Each motor of a twelve-motor drone needs a plate to join it to its boom. Datum is the motor's axis, with x pointing outward along the boom.

- Motor: 42.5 mm across, four M3 on a 25 mm circle at 45°; cooling holes of 7 mm at 15 mm radius, outward and to both sides; a 7.6 mm shaft clip in the middle.
- Boom: 25 mm wide, ending at x = −20. M3 screws enter it at (−25, ±7) and (−34, 0).
- A second motor's plate lies 35 mm away, across the boom. Four M3 pillars at (±21, ±20) join the two.

The motor pulls with 27 N and twists with up to 0.7 N m. Cooling air and the clip must stay free. We need 1,200 a year, light and outdoor-proof.

Thrust bends the plate between the motor and the first row of boom screws: 27 N × 25 mm = 675 N mm. At 2.5 mm thick and 53 mm wide, less two screw holes, the section gives 48 mm³ and a stress of 14 MPa. Phenolic laminate carries that easily and is light.

Every feature runs straight through, so the plate is routed from sheet. It measures 71.5 × 53 mm and tapers at both ends, where no screws need the width. About 4.8 mm of material stays outside each pillar hole.

A 10 mm centre hole clears the shaft clip, and three 7 mm holes continue the motor's air passages. Six 4 mm holes near the rim save a little mass. The outline is symmetrical about the boom, so the same plate serves above and below.

CAD program (FreeCAD, mm):

```python
"""Motor plate."""

import math
import FreeCAD as App
import Part
from FreeCAD import Vector

M3_CLEAR = 3.4
PLATE = 2.5
TIP_BOLT_ROWS, TIP_BOLT_Y = (-25, -34), 7  # from the motors' axis: two screws in the outer row, one in the inner
POD_EDGE = [(32, 10, 20), (26, 26.5, 7), (-28, 26.5, 8), (-39.5, 12, 8)]
PILLAR_X = 21
PILLAR_Y = 20
SHAFT_HOLE, VENT_D, VENT_R = 10, 7, 15
RIM_HOLE, RIM_HOLES = 4, [(-10, 21.5), (10, 21.5), (26, 6)]
MOTOR_PCD = 25  # four M3, the usual base of a 35 mm stator


def polar(x, y, radius, angle):
    return x + radius * math.cos(math.radians(angle)), y + radius * math.sin(math.radians(angle))


MOTOR_SCREWS = [polar(0, 0, MOTOR_PCD / 2, 45 + 90 * k) for k in range(4)]
MOTOR_VENTS = [polar(0, 0, VENT_R, 90 * k) for k in (-1, 0, 1)]
PILLARS = [(a * PILLAR_X, b * PILLAR_Y) for a in (1, -1) for b in (1, -1)]
TIP_BOLTS = [(TIP_BOLT_ROWS[0], TIP_BOLT_Y), (TIP_BOLT_ROWS[0], -TIP_BOLT_Y), (TIP_BOLT_ROWS[1], 0)]


def rounded(corners):
    """A face through corners (x, y, radius)."""
    points = [Vector(x, y, 0) for x, y, radius in corners]
    arcs = []
    for i, (x, y, radius) in enumerate(corners):
        corner = points[i]
        back = (points[i - 1] - corner).normalize()
        ahead = (points[(i + 1) % len(points)] - corner).normalize()
        half = back.getAngle(ahead) / 2
        setback = radius / math.tan(half)
        middle = (back + ahead).normalize() * (radius / math.sin(half) - radius)
        arcs.append((corner + back * setback, corner + middle, corner + ahead * setback))
    edges = []
    for i, (start, middle, end) in enumerate(arcs):
        edges.append(Part.LineSegment(arcs[i - 1][2], start).toShape())
        edges.append(Part.Arc(start, middle, end).toShape())
    return Part.Face(Part.Wire(edges))


def holes(places, diameter):
    return [Part.makeCylinder(diameter / 2, PLATE + 2, Vector(x, y, -1)) for x, y in places]


plate = rounded(POD_EDGE + [(x, -y, r) for x, y, r in reversed(POD_EDGE)]).extrude(Vector(0, 0, PLATE))
plate = plate.cut(
    holes([(0, 0)], SHAFT_HOLE)
    + holes(MOTOR_VENTS, VENT_D)
    + holes([(x, way * y) for x, y in RIM_HOLES for way in (1, -1)], RIM_HOLE)
    + holes(MOTOR_SCREWS + PILLARS + TIP_BOLTS, M3_CLEAR)
)

result = plate
Part.show(result)
```
